Our display unit gets a soft cover, and this is the part that goes round its four edges. The unit is 190 x 146 mm with 8 mm corners. It is 34 mm deep, 36 mm with its front panel, and the keys stand out to 37.7 mm. A padded back panel and a front flap, both made separately, will be sewn to your part's edges.

The unit tilts between two lugs. On each short side, 50 mm above the middle and 16 mm from the back, a friction ring 20 mm in diameter and 4 mm thick sits between unit and lug. It must be clamped without any cloth in between. An M5 stop pin sticks out 17 mm below it. The cover protects against knocks, sun and drizzle, and stays on during work. 100 a year.

A single padded strip, cut flat and laid round the unit, needs only one joint. I put that at the middle of the lower edge, where water runs off and no pivot is in the way. The ends meet there with a gap of 0.5 mm.

The fabric is 3 mm thick. That pads the corners and is still 1 mm less than the friction ring, so the lugs clamp the ring and the cloth stays loose. For the rings the strip has a 21 mm hole on each short side, and for the stop pins a 6.5 mm hole, 17 mm lower.

The strip is 39 mm wide. From the unit's back it stands 1.3 mm past the keys, so a closed flap rests on the band's edge and doesn't press them. The corners follow the unit's 8 mm radius.

The model, in build123d:

```python
"""Cover band, about the unit's middle, with z up. The strip's edge at the unit's back is at y = 19.5, and its front edge at y = -19.5."""

import math
from typing import NamedTuple
from build123d import *

UNIT = (190, 146, 34)
UNIT_AXIS = (50, 16)
UNIT_STOP_R = 17
CLOTH = 3
X, Y, Z = Vector(1, 0, 0), Vector(0, 1, 0), Vector(0, 0, 1)
ON = (Align.CENTER, Align.CENTER, Align.MIN)


def tan(angle):
    return math.tan(math.radians(angle))


def at(origin, z=Z, x=None):
    return Location(Plane(origin, x_dir=x if x is not None else (Y if abs(Vector(z).X) > 0.99 else X - z * X.dot(z)), z_dir=z))


def rounded(points, radii, close=False):
    """A run of straights through the points, with each corner rounded."""
    points, edges = [Vector(p) for p in points], []
    turns = range(len(points)) if close else range(1, len(points) - 1)
    arcs = []
    for k in turns:
        a, b = (points[k] - points[k - 1]).normalized(), (points[(k + 1) % len(points)] - points[k]).normalized()
        lead = radii[k] * tan(a.get_angle(b) / 2)
        arcs.append((points[k] - a * lead, a, points[k] + b * lead))
    last = arcs[-1][2] if close else points[0]
    for start, way, end in arcs:
        edges += [Edge.make_line(last, start)] if (start - last).length > 1e-4 else []
        edges += [Edge.make_tangent_arc(start, way, end)] if (end - start).length > 1e-4 else []
        last = end
    return Wire(edges if close else [*edges, Edge.make_line(last, points[-1])])


class Bore(NamedTuple):
    """A drilled hole: from where, which way, how wide and deep; a tapped one is drawn at its thread's diameter."""

    start: Vector
    way: Vector
    d: float
    depth: float
    pitch: float = 0
    reamed: bool = False


def drilled(shape, bores):
    with BuildPart() as part:
        add(shape)
        for bore in bores:
            with Locations(at(bore.start, bore.way)):
                Cylinder(bore.d / 2, bore.depth, align=ON, mode=Mode.SUBTRACT)
    return part.part


class Strip(NamedTuple):
    """Sheet folded along a path (x, z) through its middle; it is as wide to each side of y = 0."""

    path: list
    thickness: float
    width: float
    radii: list
    bores: list = ()


UNIT_CORNER = 8
FRICTION_D = 20
COVER_DEPTH = UNIT[2] + 5
COVER_X, COVER_Y = UNIT[0] / 2 + CLOTH / 2, UNIT[1] / 2 + CLOTH / 2
COVER_BAND = Strip([(0.25, -COVER_Y), (COVER_X, -COVER_Y), (COVER_X, COVER_Y), (-COVER_X, COVER_Y), (-COVER_X, -COVER_Y), (-0.25, -COVER_Y)], CLOTH, COVER_DEPTH, [UNIT_CORNER] * 4,
                   [Bore(Vector(s * (COVER_X + CLOTH), COVER_DEPTH / 2 - UNIT_AXIS[1], UNIT_AXIS[0] - down), X * -s, d, 2 * CLOTH)
                    for s in (-1, 1) for down, d in ((0, FRICTION_D + 1), (UNIT_STOP_R, 6.5))])
strip = COVER_BAND

points = [Vector(x, 0, z) for x, z in strip.path]
with BuildPart() as part:
    with BuildSketch(Plane(points[0], x_dir=Y, z_dir=points[1] - points[0])):
        Rectangle(strip.width, strip.thickness)
    sweep(path=rounded(points, [0, *(r + strip.thickness / 2 for r in strip.radii), 0]))

result = drilled(part.part, strip.bores)
```
